A gripper's finger links turn on steel pins in two thin plates, and this part is the bearing at each end of a pin. It goes into a 6.00 mm hole in a 2.5 mm aluminium plate. The 3 mm pin reaches 1.5 mm past the plate's inner face and swings through 50° and, once it stands still in a grip, presses with up to 95 N. The link's flank runs 0.75 mm from that face and must not rub on it. Nobody will oil the pivot. At assembly the link, with its pin already pressed in, goes into the first plate along the pin's axis, and the second plate follows the same way. Eight go into each gripper, 6,400 a year.

Slow swinging without oil suits acetal on steel, and a part this small is turned from bar. The body is 6.05 mm across, a 0.05 mm press in the hole. Pressing closes the 3.08 mm bore to about 3.03 mm, which leaves 0.03 mm on the pin.

The body goes 1.5 mm into the plate, as far as the pin does. Over that length the pressure is 95 / (3 × 1.5) = 21 MPa, which acetal carries at a standstill.

A flange 7.5 mm across and 0.6 mm thick keeps the link off the plate and leaves 0.15 mm of side play. Its rim is chamfered 0.25 mm, which only breaks the edge: the link meets the flange face on. The bore's mouth has a 0.3 mm lead-in for the pin.

CAD program (FreeCAD, mm):

```python
"""Base bush."""

import FreeCAD as App
import Part
from FreeCAD import Vector

PIVOT_HOLE_D, PIN_D = 6, 3
SOFT_PRESS = 0.05
PIN_PLAY = 0.03
LEAD_IN = 0.3  # the chamfer at a seat's mouth
BUSH_BORE = PIN_D + PIN_PLAY + SOFT_PRESS  # acetal closes by its interference, which leaves 0.03 on the pin
BASE_BUSH = (BUSH_BORE, PIVOT_HOLE_D, 1.5, 7.5, 0.6)
FLANGE_LEAD = 0.25


def seat(d, depth):
    """A bore with a lead-in at its mouth, going down from z = 0."""
    bore = Part.makeCylinder(d / 2, depth, Vector(0, 0, -depth))
    lead = Part.makeCone(d / 2, d / 2 + LEAD_IN, LEAD_IN, Vector(0, 0, -LEAD_IN))
    return bore.fuse(lead)


def turned(*points):
    """A solid of revolution about z from its half section (diameter, z)."""
    section = [Vector(d / 2, 0, z) for d, z in points]
    face = Part.Face(Part.makePolygon(section + section[:1]))
    return face.revolve(Vector(0, 0, 0), Vector(0, 0, 1), 360)


def bush_profile(sizes, press):
    """The outside of a flanged bush, from its nose to the flange's face; the flange bears on z = 0, and its rim is chamfered."""
    _, outside, length, flange, flange_t = sizes
    return [(outside + press - LEAD_IN, -length), (outside + press, -length + LEAD_IN), (outside + press, 0),
            (flange, 0), (flange, flange_t - FLANGE_LEAD), (flange - 2 * FLANGE_LEAD, flange_t)]


sizes = BASE_BUSH
press = SOFT_PRESS

profile = bush_profile(sizes, press)
part = turned((0, profile[0][1]), *profile, (0, profile[-1][1]))
bore = seat(sizes[0], sizes[2] + sizes[4]).translated(Vector(0, 0, sizes[4]))

result = part.cut(bore).removeSplitter()
Part.show(result)
```
